An operator box of 1.5 mm folded steel stands on a single 40 mm square post of aluminium profile, with an 8 mm slot down the middle of each side, held by one M8 screw. Its emergency stop will be hit hard: take 250 N toward the back, 208 mm above the floor of the box and 87 mm to the right of the screw. The thin floor cannot pass that to the post. Design what strengthens it.

From the middle of the box's lower front edge: the side walls' inner faces are at x = ±136.5 and the back wall's at y = 128.5, and the front is open during assembly. The M8 screw is at x = 10, y = 58. A cable hole with a grommet 31 mm across lies at x = 47, y = 58. The box is painted as a whole afterwards. Two a year.

The blow tips the box with 250 × 208 = 52,000 N mm. Across the floor's full width the 1.5 mm sheet offers only about 100 mm³, so it would see some 500 MPa and bend for good.

A 4 mm plate of mild steel, 272.4 mm wide, gives 726 mm³. Even if only half of that width works, less the two holes at y = 58, 246 mm³ remain and the stress is 211 MPa, still under the steel's yield of 235 MPa.

It is laser-cut, tapped and welded in before painting, and its thread is plugged against the paint. The width leaves 0.3 mm at each side wall, close enough for a fillet weld, so the walls feed their load straight into the plate. It covers y = 24 to 126, past the post on both sides.

The M8 screw has a 9 mm hole. Around the cable a 35 mm hole leaves room for the grommet's rim. One screw resists twisting by friction alone, so it must be tightened fully. Even that is not enough: the blow lands 87 mm to the side and twists the box with 250 × 87 = 21,750 N mm, in the direction that loosens the screw. Clamping with about 17,000 N, at a friction of 0.15 and some 8 mm from its axis, the screw holds only 20,400 N mm. So the plate has an M8 thread at x = 10, y = 76, and the box's designer is asked for a 9 mm hole in the floor under it. An M8 x 20 screw put down through both reaches into the post's rear slot and keeps the box from turning: 18 mm from the first screw's axis, it takes the whole twist with 21,750 / 18 = 1,208 N. It goes in before the first screw is tightened, so that the box can be lined up with the slot.

The model, in OpenSCAD:

```openscad
// Box doubler. x and y count from the middle of the box's lower front edge, z from the top of its floor.

$fn = 96;

eps = 0.01;

clear_m8 = 9;
sheet = 1.5;
box_foot = [10, 58];  // where the pedestal meets it
box_half = 138;
box_way = box_foot + [37, 0];
box_way_d = 25;
slot_screw = box_foot + [0, 18];
slot_screw_core = 6.8;  // M8 thread; its screw reaches into the post's rear slot and keeps the box from turning
doubler_y = [24, 126];  // welded in from wall to wall, it takes a blow on the stop button to the pedestal
doubler_t = 4;

// A block whose upright edges are round.
module plate(xs, ys, zs, r) {
    translate([xs[0], ys[0], zs[0]])
        linear_extrude(zs[1] - zs[0])
            translate([r, r])
                offset(r)
                    square([xs[1] - xs[0] - 2 * r, ys[1] - ys[0] - 2 * r]);
}

module hole(d, at) {
    translate([at[0], at[1], -eps])
        cylinder(d = d, h = doubler_t + 2 * eps);
}

half = box_half - sheet - 0.3;

difference() {
    plate([-half, half], doubler_y, [0, doubler_t], 4);
    hole(clear_m8, box_foot);
    hole(box_way_d + 10, box_way);
    hole(slot_screw_core, slot_screw);
}
```
